A carton gripper has a suction cup at each end of its two jaws. Each cup hangs from the jaw's beam by a bracket that can be slid along for other carton lengths.

- Beam: 40 × 40 mm profile with a T-slot in its underside. Datum: the slot's centre at that face. Two M6 screws, 26 mm apart, enter along the slot.
- Cup: faces inward, its axis 113 mm below the datum and its mounting face 28 mm outboard. Four M5 screws on a 38 mm circle; an air fitting 16.2 mm across its corners enters from behind.
- Loads at the cup: 265 N outward, and 123 N of carton weight about 31 mm inboard of the bracket.
- A 4 mm triangular rib with 34 mm legs is welded into the inside corner.
- 480 brackets a year.

The two mounting faces stand at right angles, so one folded strip joins them: 6 mm S235, 56 mm wide, laser-cut and bent once to an 8 mm inside radius.

The upper leg is 54 mm long and ends flush with the beam's inner side. Its two 6.6 mm holes follow the slot, so loosening two screws lets the bracket slide. The lower leg is 141 mm long, 28 mm beyond the cup's axis, with its end corners rounded to 24 mm.

Outward push and carton weight bend the strip the same way. Just below the rib, 73 mm above the cup's axis, they make 265 × 73 + 123 × 31 ≈ 23,000 N mm. On 336 mm³ that is about 69 MPa.

An 18 mm hole passes the fitting, with four 5.5 mm holes round it. The fitting is tightened in the cup before the cup goes on: its 5 mm high hexagon ends up inside the 6 mm plate, where no spanner reaches. Bracket and rib are zinc plated together.

The model, in FreeCAD:

```python
"""Cup bracket. The outside of the bend is the origin: the cup's leg lies on z = 0 along +x, the profile's leg rises along +z. On the gripper +x points down and +z inboard; the slot's centre, the datum, is at x = 0, z = 34."""

import math
import FreeCAD as App
import Part
from FreeCAD import Vector

CLEAR = {3: 3.4, 4: 4.5, 5: 5.5, 6: 6.6, 8: 9, 10: 11, 12: 13.5, 16: 18}  # ISO 273 medium, but for M16, which has 17.5 there
PLATE_T = 15
CARRIAGE = dict(h=30, gap=4.6, w=44, l=77.5, block=50.5, holes=(36, 32))
BRIDGE_T = 8
SLOT_SCREWS = 26
PROFILE_X = 172
PROFILE_W = 40
BRACKET_W = 56
BRACKET_T = 6
BRACKET_R = 8
BRACKET_OUT = 206
BRACKET_END = 28
CUP_Z = -206
CUP_PCD = 38
CUP_PORT = 20


def sin(degrees):
    return math.sin(math.radians(degrees))


def cos(degrees):
    return math.cos(math.radians(degrees))


def polar(r, degrees):
    return r * cos(degrees), r * sin(degrees)


def circle(pcd, count, start=0):
    return [polar(pcd / 2, start + 360 * k / count) for k in range(count)]


BRIDGE_Z = -PLATE_T - CARRIAGE["h"]
PROFILE_Z = BRIDGE_Z - BRIDGE_T - PROFILE_W / 2
BRACKET_Z = PROFILE_Z - PROFILE_W / 2
X, Z = Vector(1, 0, 0), Vector(0, 0, 1)


def at(x, z):
    """A point of the profile, on the bracket's -y side."""
    return Vector(x, -BRACKET_W / 2, z)


BRACKET_LEG, BRACKET_DROP = BRACKET_OUT - PROFILE_X + PROFILE_W / 2, BRACKET_Z - CUP_Z

end = BRACKET_DROP + BRACKET_END
bend = BRACKET_R + BRACKET_T  # the bend's centre is at x = z = bend
outer = bend - bend * cos(45)
inner = bend - BRACKET_R * cos(45)

profile = Part.Wire([
    Part.makePolygon([at(bend, 0), at(end, 0), at(end, BRACKET_T), at(bend, BRACKET_T)]),
    Part.Arc(at(bend, BRACKET_T), at(inner, inner), at(BRACKET_T, bend)).toShape(),
    Part.makePolygon([at(BRACKET_T, bend), at(BRACKET_T, BRACKET_LEG), at(0, BRACKET_LEG), at(0, bend)]),
    Part.Arc(at(0, bend), at(outer, outer), at(bend, 0)).toShape(),
])
bracket = Part.Face(profile).extrude(Vector(0, BRACKET_W, 0))

corners = [
    e for e in bracket.Edges
    if e.CenterOfMass.x > end - 0.01 and abs(e.CenterOfMass.y) > BRACKET_W / 2 - 0.01
]
bracket = bracket.makeFillet(BRACKET_END - 4, corners)

holes = [Part.makeCylinder((CUP_PORT - 2) / 2, BRACKET_T, Vector(BRACKET_DROP, 0, 0), Z)]
for x, y in circle(CUP_PCD, 4, 45):
    holes.append(Part.makeCylinder(CLEAR[5] / 2, BRACKET_T, Vector(BRACKET_DROP + x, y, 0), Z))
for side in (-1, 1):
    place = Vector(0, side * SLOT_SCREWS / 2, BRACKET_OUT - PROFILE_X)
    holes.append(Part.makeCylinder(CLEAR[6] / 2, BRACKET_T, place, X))

result = bracket.cut(holes)
Part.show(result)
```
